- Sets how much air enters a gas burner's mixing tube. The user slides it along the tube, then fixes it with one ordinary screwdriver from above.
- Datum: the tube's end face, distances measured along the tube.
- The tube is a 39 mm cast cylinder from 3 to 57 mm, and may be 1 mm under size. Four flush ribs, 5.5 wide, carry on to 93 mm.
- Two air windows lie from 12 to 39 mm. Each runs from 5 mm above mid height down to 3.5 mm from the bottom centre line.
- A lug blocks the way at 118 mm; a hose fitting crosses 10 mm beyond the end face.
- Wanted: any setting from a small opening to windows fully clear.
- No load but its own weight and handling. Warm, outdoors, wet.
- 20,000 a year.

A thin band that closes on the casting needs no machined fit, so this is 0.8 mm DC01 strip, stamped, rolled and zinc-plated. Its two ends turn out into flat flanges on one side, with a gap of 3.6 mm. A casting 1 mm under size is 3.1 mm less round, so the screw can still close the band on it.

The M5 screw enters from above through a clearance hole. The lower flange has a drawn collar, which makes 2 mm of thread out of 0.8 mm sheet, so no nut has to be held.

The band is 52.5 mm long. Pushed in until its outer end is at 39 mm, it clears the windows and still rests on the chamber and the ribs. An opening in the underside, 21 mm long and 130 degrees round, lets air through while the band covers the windows; sliding the band changes the overlap. Corners are rounded for the punch and for fingers.

CAD program (OpenSCAD, mm):

```openscad
/*
Air sleeve. A springy band along z; a screw draws its flanges together across their gap.

z runs from the band's inner end out toward the tube's end face, against the brief's distances; y is up.
*/

$fn = 96;
eps = 0.01;

M5 = 5;
M5_CLEAR = 5.5;
CHAMBER_R = 19.5;
SLEEVE_LENGTH = 52.5;
SHEET = 0.8;
SLEEVE_FLAT = 1;
SLEEVE_OPENING = 12;  // degrees; the gap between the flanges takes up a casting that is 1 under size
INLET = [26.5, 47.5];  // the air inlet in its underside
INLET_ANGLE = 130;
INLET_CORNER = 2;
FLANGE_X = 33.5;
FLANGE_CORNER = 3;
CLAMP_X = 27;
FLANGE_COLLAR = 1.2;  // the lower flange has a drawn collar, tapped for the screw
FLANGE_TOP = (CHAMBER_R + 2 * SHEET) * sin(SLEEVE_OPENING) - SLEEVE_FLAT * cos(SLEEVE_OPENING) - SHEET;

// The opening in the sleeve's underside.
module inlet() {
    hull()
        for (side = [-1, 1], z = [INLET[0] + INLET_CORNER, INLET[1] - INLET_CORNER])
            translate([0, 0, z])
                rotate(-90 + side * INLET_ANGLE / 2)
                    translate([CHAMBER_R / 2, -side * INLET_CORNER, 0])
                        rotate([0, 90, 0])
                            cylinder(r = INLET_CORNER, h = 2.5 * CHAMBER_R);
}

// A point on the upper flat: r from the axis at the opening, then along the flat.
function flat_point(r, along) =
    let (a = SLEEVE_OPENING)
    [r * cos(a) + along * sin(a), r * sin(a) - along * cos(a)];

// The same point on the lower half of the band.
function lower(point) = [point[0], -point[1]];

// Points along an arc, one every 2 degrees or closer.
function arc(centre, r, from, to) =
    let (steps = ceil(abs(to - from) / 2))
    [for (i = [0 : steps])
        let (a = from + (to - from) * i / steps)
        centre + r * [cos(a), sin(a)]];

bend = flat_point(CHAMBER_R + 2 * SHEET, SLEEVE_FLAT);  // centre of the upper flange's bend

// One face of the sheet, from the upper flange to the lower; r is its radius around the chamber.
function skin(r, end_x) =
    let (bend_r = CHAMBER_R + 2 * SHEET - r, end = [end_x, bend[1] - bend_r])
    concat(
        [end],
        arc(bend, bend_r, 270, 180 + SLEEVE_OPENING),
        arc([0, 0], r, SLEEVE_OPENING, 360 - SLEEVE_OPENING),
        arc(lower(bend), bend_r, 180 - SLEEVE_OPENING, 90),
        [lower(end)]
    );

module band() {
    translate([0, 0, -eps])
        linear_extrude(SLEEVE_LENGTH + 2 * eps)
            difference() {
                polygon(skin(CHAMBER_R + SHEET, FLANGE_X + eps));
                polygon(skin(CHAMBER_R, FLANGE_X + 2 * eps));
            }
}

// The sleeve seen from the side, with the flanges' corners rounded.
module side_outline() {
    hull() {
        translate([-CHAMBER_R - 2 * SHEET, 0])
            square([CHAMBER_R, SLEEVE_LENGTH]);
        for (z = [FLANGE_CORNER, SLEEVE_LENGTH - FLANGE_CORNER])
            translate([FLANGE_X - FLANGE_CORNER, z])
                circle(FLANGE_CORNER);
    }
}

module sleeve() {
    difference() {
        intersection() {
            band();
            rotate([90, 0, 0])
                linear_extrude(2 * (CHAMBER_R + 2 * SHEET), center = true)
                    side_outline();
        }
        inlet();
    }
}

// Places its children on the screw's axis, which points down.
module clamp() {
    translate([CLAMP_X, 0, SLEEVE_LENGTH / 2])
        rotate([90, 0, 0])
            children();
}

module collar() {
    translate([0, 0, FLANGE_TOP - SHEET / 2])
        cylinder(d = M5 + SHEET, h = FLANGE_COLLAR + SHEET / 2);
}

module clearance() {
    translate([0, 0, -FLANGE_TOP - eps])
        cylinder(d = M5_CLEAR, h = FLANGE_TOP + eps);
}

module tapping() {
    cylinder(d = M5, h = 2 * (FLANGE_TOP + 2 * FLANGE_COLLAR), center = true);
}

difference() {
    union() {
        sleeve();
        clamp() collar();
    }
    clamp() {
        clearance();
        tapping();
    }
}
```
